- Job: carry one wheel of a mobile robot and pass on the drive torque from a coupling.
- Datum: gearbox face on the axis; z outboard.
- Coupling hub: 8 mm bore, z 20 to 28.5, with an M4 set screw at z 24. Its spider lies just inboard of z 20 and must not be touched.
- Bearings: two 6001, 12 mm bore, inner rings 17.1 mm outside, together with their spacer filling z 32.5 to 56.5. The fixed housing ends at z 60.
- Wheel hub: seats at z 66, with a 32 mm recess 1.5 mm deep as its pilot and three M4 screws on a 23 mm circle.
- Loads: 1.7 N m peak torque. At the tyre, z 64: 220 N up, and 60 N sideways 40 mm from the axis.
- 600 rpm, dusty.
- Make 6,000 a year.

Everything is round about one axis, so the axle is turned from C45, and the bearing seat is ground.

From inboard: a 7.96 mm stub from z 20 to 29, with a flat for the set screw, so that torque does not rest on friction alone. Then the 12.01 mm seat, a press fit in both bearings. A 15.5 mm collar stops on the outer bearing's inner ring without touching its seal, and a DIN 471 circlip groove inboard locks the axle the other way.

The flange is 31.96 mm across and slips into the hub's pilot. Its 5 mm thickness gives the three M4 threads their depth and leaves 1 mm to the housing.

Bending is worst at the outer bearing: (220 × 11.5 + 60 × 40) / 170 mm³ = 29 MPa. Torque puts about 21 MPa into the stub at its flat. Both are low for C45.

The part in FreeCAD (millimetres):

```python
"""Wheel axle."""

import FreeCAD as App
import Part
from FreeCAD import Vector
from math import cos, radians, sin

TYRE_W = 24
TRACK = 328
HUB_DISH = 6
HUB_PCD = 23
DRIVE_Y = 100
BEARING_BORE = 12
BEARING_W = 8
AXLE_SEAT = BEARING_BORE + 0.01
SEAT_Z = 32.5
SPACER_L = 8
BEARING_ZS = (SEAT_Z, SEAT_Z + BEARING_W + SPACER_L)
COLLAR_Z, COLLAR_D = BEARING_ZS[1] + BEARING_W, 15.5
AXLE_GROOVE = (11.5, 1.1, SEAT_Z - 1.2)  # DIN 471 12 x 1
COUPLING_L = 25
COUPLING_HUB = 8.5
COUPLING_Z = 3.5
STUB_Z = COUPLING_Z + COUPLING_L - COUPLING_HUB
STUB_D, STUB_FLAT, JOURNAL_Z = 8, 3.5, 29
WHEEL_Z = (TRACK - TYRE_W) / 2 - DRIVE_Y
HUB_WEB = 4
HUB_SEAT = TYRE_W - HUB_DISH - HUB_WEB
FLANGE_D, FLANGE_T, AXLE_END = 32, 5, WHEEL_Z + HUB_SEAT
PLAY = 0.04  # comes off shafts that slip or run


def polar(length, angle):
    return length * cos(radians(angle)), length * sin(radians(angle))


def turned(profile):
    """A solid of revolution about z from its outline (diameter, z)."""
    points = [Vector(d / 2, 0, z) for d, z in profile]
    face = Part.Face(Part.makePolygon(points + points[:1]))
    return face.revolve(Vector(0, 0, 0), Vector(0, 0, 1), 360)


def groove(d, sizes):
    root, width, start = sizes
    return [(d, start), (root, start), (root, start + width), (d, start + width)]


AXLE_PROFILE = [(STUB_D - 1, STUB_Z), (STUB_D - PLAY, STUB_Z + 0.5), (STUB_D - PLAY, JOURNAL_Z), (BEARING_BORE - 1, JOURNAL_Z), (AXLE_SEAT, JOURNAL_Z + 0.5),
                (AXLE_SEAT, COLLAR_Z), (COLLAR_D, COLLAR_Z), (COLLAR_D, AXLE_END - FLANGE_T), (FLANGE_D - PLAY, AXLE_END - FLANGE_T), (FLANGE_D - PLAY, AXLE_END)]
HUB_SCREWS = [polar(HUB_PCD / 2, 90 + 120 * k) for k in range(3)]

axle = turned([(0, STUB_Z), *AXLE_PROFILE, (0, AXLE_END)])
axle = axle.makeChamfer(0.4, [e for e in axle.Edges if e.CenterOfMass.z > AXLE_END - 0.01])
axle = axle.cut(turned(groove(BEARING_BORE + 1, AXLE_GROOVE)))
axle = axle.cut(Part.makeBox(STUB_D, 2, JOURNAL_Z, Vector(-STUB_D / 2, -STUB_FLAT - 2, -1)))
for x, y in HUB_SCREWS:
    axle = axle.cut(Part.makeCylinder(2, FLANGE_T, Vector(x, y, AXLE_END - FLANGE_T)))

result = axle
Part.show(result)
```
